Half of a curved, hollow link is needed, 20,000 a year, to tie the barrel of a toy robot's arm to its body; a matching rear half closes it for good on the upright middle plane. In that plane, in mm outward and up from the centre of the barrel cap's underside, the top ends in a spigot 15 across and 5 high with a 10 mm bore for a marker's cap, while the lower end, 18.4 deep across both halves, has its edge from (-22.8, -15.8) to (-14.8, -37.3) and enters a socket by 3. A 2.9 mm screw at (-35, -24.3) holds it upward against a post inside the body, and the rear half has 1.9 mm holes at (-1, -8.8) and (-12, -20.8) and a groove 0.75 wide and 0.2 deep along the middle of its walls. The whole link takes a 70 N upward pull at the spigot.

A closed curved tube can't be moulded in one shot with a plain core, but each half can. This one is injection moulded in ABS with 1.8 mm walls and opens flat on the middle plane.

ABS welds well with ultrasound. A ridge of triangular section, 0.6 mm wide and 0.5 mm high, runs along the wall and melts into the groove of the other half. Two 1.8 mm dowels on posts enter the holes first, so the halves can't creep apart sideways during the weld.

At the socket's floor the pull bends the link with 70 N x 22 mm = 1,540 N mm. The closed oval there has a section modulus of about 490 mm³, which gives about 3 MPa.

The tongue that carries the screw is the weak place. It is 3.6 mm thick and 9 mm wide with both halves, and can't take that bending alone. The link's end has to bear in its socket, and a pull test must confirm it.

CAD program (build123d, mm):

```python
"""Front link. The tip of its energy director stands into the floor of the rear half's groove, which it fills as it melts.
The centre of the barrel cap's underside is at (92, 1, 96.8); x runs outward, z up, and this half lies toward -y."""

import math
from functools import cache
from build123d import *

INNER_WALL = 1.8
DRAFT = 1.0
PIN_DRAFT = 0.6
PLAY = 0.1
BIG_CLEAR = 3.2
FAR = 200
BARREL_X = 92
ARM_Y = 1
CAP_Z = 96.8
LINK_SPIGOT_D = 15
LINK_SPIGOT = 5
SPARE_RING_LIP_D = 10
LINK_ROWS = [  # upper edge (x, z), lower edge (x, z), half depth, fullness
    ((BARREL_X - 8.8, CAP_Z), (BARREL_X + 8.8, CAP_Z), 8.8, 2.0),
    ((83.6, 92), (100.2, 89), 8.4, 2.3),
    ((81.4, 87.6), (95.6, 80.6), 8.1, 2.6),
    ((77.3, 84.2), (88.8, 74), 8.3, 2.7),
    ((73, 82), (82.6, 67.6), 8.7, 2.6),
    ((69.2, 81), (77.2, 59.5), 9.2, 2.4),
]
LINK_PINS = [(91, 88), (80, 76)]
WELD_RIDGE = (0.6, 0.5)
SOCKET_DEPTH = 3
TONGUE_X, TONGUE_Z, TONGUE_THICK, TONGUE_HALF = 57, 72.5, 3.6, 4.5
UP = (0, 0, 1)
BACK = (0, 1, 0)


def rise(length, angle=DRAFT):
    return length * math.tan(math.radians(angle))


def peg(at, d, length, way=UP, draft=PIN_DRAFT):
    """A boss or a cored hole: d across at its start, widening along way by its draft."""
    plane = Plane(at, z_dir=way)
    return Solid.make_cone(d / 2, d / 2 + rise(length, draft), length, plane) if draft else Solid.make_cylinder(d / 2, length, plane)


def pilot(at, d, length, way=UP):
    """A cored hole, which narrows from its mouth."""
    return peg(at, d, length, way, -PIN_DRAFT)


def pad(at, size, length, way=UP, draft=DRAFT, corner=0.0, rim=0.0):
    """A rib, block or pocket: size at its start, widening along way by its draft. corner rounds the edges along it, rim those of its start."""
    plane, more = Plane(at, x_dir=(0, 1, 0) if way[0] else (1, 0, 0), z_dir=way), max(rise(length, draft), 0)
    with BuildPart() as part:
        with BuildSketch(Plane(plane.offset(length).origin, plane.x_dir, -plane.z_dir) if more else plane):
            Rectangle(size[0] + 2 * more, size[1] + 2 * more)
        extrude(amount=length, taper=abs(draft))
        if corner:
            fillet([edge for edge in part.edges() if abs((edge % 0).dot(plane.z_dir)) > 0.9], corner)
        if rim:
            fillet(part.faces().sort_by(Axis(at, way))[0].edges(), rim)
    return part.part


def oval(powers, count=28):
    """Points round a unit superellipse, from the top; one power for its upper and one for its lower half."""
    points = []
    for k in range(count):
        u, v = -math.sin(k * math.tau / count), math.cos(k * math.tau / count)
        power = powers[v < 0]
        radius = (abs(u) ** power + abs(v) ** power) ** (-1 / power)
        points.append((u * radius, v * radius))
    return points


def loop(points):
    return Wire([Edge.make_spline(points, periodic=True, parameters=list(range(len(points) + 1)))])


def link_section(row, grow=0.0, shift=0.0):
    (x0, z0), (x1, z1), depth, power = row
    middle, across = Vector((x0 + x1) / 2 + shift, ARM_Y, (z0 + z1) / 2), Vector(x0 - x1, 0, z0 - z1) / 2
    across = across.normalized() * (across.length + grow)
    return loop([middle + Vector(0, (depth + grow) * u, 0) + across * v for u, v in oval((power, power), 20)])


def link_root(*steps):
    """The link's last section drawn along x, through steps of (grow, shift)."""
    return Solid.make_loft([link_section(LINK_ROWS[-1], *step) for step in steps], ruled=True)


def link_body(inset):
    """The curved link, inset, with its root in the socket, before its spigot for the cap is added."""
    (x0, z0), (x1, z1) = LINK_ROWS[-1][:2]
    end = Vector((x0 + x1) / 2 - SOCKET_DEPTH + inset, ARM_Y, (z0 + z1) / 2)
    outward = Vector(z0 - z1, 0, x1 - x0).normalized()
    with BuildPart() as part:
        add(Solid.make_loft([link_section(row, -inset) for row in LINK_ROWS]))
        add(link_root((-inset, -SOCKET_DEPTH - 1), (-inset, 0)))
        for side in (-1, 1):
            split(bisect_by=Plane(end, z_dir=outward + Vector(0, side * rise(1), 0)))
    return part.part


@cache
def link():
    top = (BARREL_X, ARM_Y, CAP_Z)
    with BuildPart() as room:
        add(link_body(INNER_WALL))
        with Locations((0, 0, CAP_Z)):
            Box(2 * FAR, 2 * FAR, 2 * INNER_WALL, mode=Mode.SUBTRACT)
        add([peg((BARREL_X, ARM_Y, CAP_Z - 3), LINK_SPIGOT_D - 3, LINK_SPIGOT + 1.5, draft=0), peg(top, SPARE_RING_LIP_D, 2 * LINK_SPIGOT, draft=0)])
    with BuildPart() as part:
        add([link_body(0), peg(top, LINK_SPIGOT_D, LINK_SPIGOT, draft=0)])
        for side in (-1, 1):
            add(pad((TONGUE_X + 4.5, ARM_Y, TONGUE_Z), (17, TONGUE_THICK), TONGUE_HALF, (0, side, 0), -DRAFT))
            split(bisect_by=Plane((BARREL_X, ARM_Y, CAP_Z + LINK_SPIGOT), z_dir=(0, -side * rise(1), -1)))
        add([room.part, peg((TONGUE_X, ARM_Y, TONGUE_Z - 3), BIG_CLEAR, 6, draft=0)], mode=Mode.SUBTRACT)
    return part.part


def weld_paths():
    """The middle of each wall that the seam cuts: back and belly of the link, both sides of its spigot, and its tongue."""
    walls = [[link_section(row, -INNER_WALL / 2) @ 0 for row in LINK_ROWS], []]
    for row, point in zip(LINK_ROWS, walls[0]):
        walls[1].append(Vector(row[0][0] + row[1][0], 2 * ARM_Y, row[0][1] + row[1][1]) - point)
    spigot = [[(BARREL_X + side * (LINK_SPIGOT_D - 1.5) / 2, ARM_Y, CAP_Z + z) for z in (0.5, LINK_SPIGOT - 0.5)] for side in (-1, 1)]
    tongue = [[(TONGUE_X + x, ARM_Y, TONGUE_Z) for x in ends] for ends in ((-3.6, -2), (2.2, 10))]
    return [Edge.make_spline(wall).trim(0.03, 0.98) for wall in walls] + [Edge.make_line(*ends) for ends in spigot + tongue]


def weld_beads(*section):
    """A section of (across, up from the seam), swept along the weld."""
    beads = []
    for path in weld_paths():
        across = Vector(BACK).cross(path % 0)
        beads.append(Solid.sweep(Face(Wire.make_polygon([path @ 0 + across * u + Vector(BACK) * v for u, v in section])), path))
    return beads


def link_half(side):
    """Two dowels of the front half (side -1) locate it in the bosses of the rear half."""
    with BuildPart() as half:
        add(link())
        split(bisect_by=Plane((0, ARM_Y, 0), z_dir=(0, side, 0)))
        for x, z in LINK_PINS:
            add(peg((x, ARM_Y, z), 4, 12, (0, side, 0)) & link_body(INNER_WALL / 2))
            if side < 0:
                add(peg((x, ARM_Y, z), 1.8, 2.5, (0, 1, 0), -DRAFT))
            else:
                add(pilot((x, ARM_Y, z), 1.9, 5, BACK), mode=Mode.SUBTRACT)
    return half.part


half, high = WELD_RIDGE[0] / 2, WELD_RIDGE[1]
with BuildPart() as link_front:
    add(link_half(-1))
    add(weld_beads((-half, -PLAY), (half, -PLAY), (half, 0), (0, high), (-half, 0)))

result = link_front.part
```
